At the front of a robot's welding torch a live brass clamp holds the torch neck, and this part covers it so that nobody and no fixture can touch it. From the torch housing's front face, which is 46 mm across, a sleeve with an M36 × 1.5 outside thread stands out 8 mm; the clamp, 30 mm across, reaches 20 mm, and its screw head comes 17 mm from the axis at 15 mm. The neck leaves in an insulating jacket 22 mm across that begins at 21 mm. The arc is close: expect spatter, and allow 200 °C. Fitters remove it by hand to change the neck. 2,000 a year.

The cover must insulate, bear 200 °C and shed spatter. PTFE does all three, and it is turned from bar.

It screws on to the sleeve's M36 × 1.5 thread, so no metal screw leads out from the clamp. Inside, a 34.5 mm bore clears the clamp screw's 17 mm reach by about 0.25 mm and runs to 21 mm, 1 mm past the clamp. From there a 22 mm bore fits the jacket for 16 mm, which leaves a long path from the live clamp to the outside.

Outside it starts flush with the housing at 46 mm, stays straight for 11 mm round the thread, then tapers to 27 mm at 37 mm so that the torch gets into corners. The wall at the tip is 2.5 mm between the flutes and 2.1 mm in them. It is thinnest at 21 mm, where the wide bore ends: about 2 mm, and 1.4 mm under a flute.

Eight shallow flutes along the taper give fingers a grip on the slippery material.

The part in CadQuery (millimetres):

```python
"""Nose cone. It lies about z, which points to the tip; the torch housing's front face is at z = 281."""

import cadquery as cq

LEAD_IN = 0.5  # chamfer on every spigot, shaft end and bore

JACKET_D = 22
# insulates the clamp: its outer and inner contour as points (d, z), z rising
OUTSIDE = [(46, 281), (46, 292), (27, 318)]
INSIDE = [(34.5, 281), (34.5, 302), (JACKET_D, 302), (JACKET_D, 318)]
NOSE_FLUTES, NOSE_FLUTE_D, NOSE_FLUTE = 8, 6, [cq.Vector(d / 2 + 2.6, 0, z) for d, z in OUTSIDE[-2:]]  # for the fingers: how many, their ball, its way
NOSE_THREAD = (36, 1.5, 9)  # on the sleeve: diameter, pitch, depth

(d, _, depth), (low, high) = NOSE_THREAD, NOSE_FLUTE
(back_r, start), (shoulder_r, shoulder), (tip_r, tip) = [(d / 2, z) for d, z in OUTSIDE]
bore_r, step = INSIDE[1][0] / 2, INSIDE[1][1]
jacket_r = JACKET_D / 2

# The half section (r, z), its outer corners chamfered.
outline = [
    (bore_r, start),
    (back_r - LEAD_IN, start),
    (back_r, start + LEAD_IN),
    (shoulder_r, shoulder),
    (tip_r, tip),
    (jacket_r + LEAD_IN, tip),
    (jacket_r, tip - LEAD_IN),
    (jacket_r, step + LEAD_IN),
    (jacket_r + LEAD_IN, step),
    (bore_r, step),
]

cone = cq.Workplane("XZ").polyline(outline).close().revolve(360, (0, 0), (0, 1))
cone = cone.cut(cq.Workplane("XY", origin=(0, 0, start)).circle(d / 2).extrude(depth))

way, ball_r = high - low, NOSE_FLUTE_D / 2
length = way.Length
flute = (
    cq.Workplane(cq.Plane(origin=low, xDir=way, normal=(0, 1, 0)))
    .moveTo(-ball_r, 0)
    .threePointArc((-ball_r * 0.5**0.5, ball_r * 0.5**0.5), (0, ball_r))
    .lineTo(length, ball_r)
    .threePointArc((length + ball_r * 0.5**0.5, ball_r * 0.5**0.5), (length + ball_r, 0))
    .close()
    .revolve(360, (0, 0), (1, 0))
)
for i in range(NOSE_FLUTES):
    cone = cone.cut(flute.rotate((0, 0, 0), (0, 0, 1), (i + 0.5) * 360 / NOSE_FLUTES))

result = cone
```
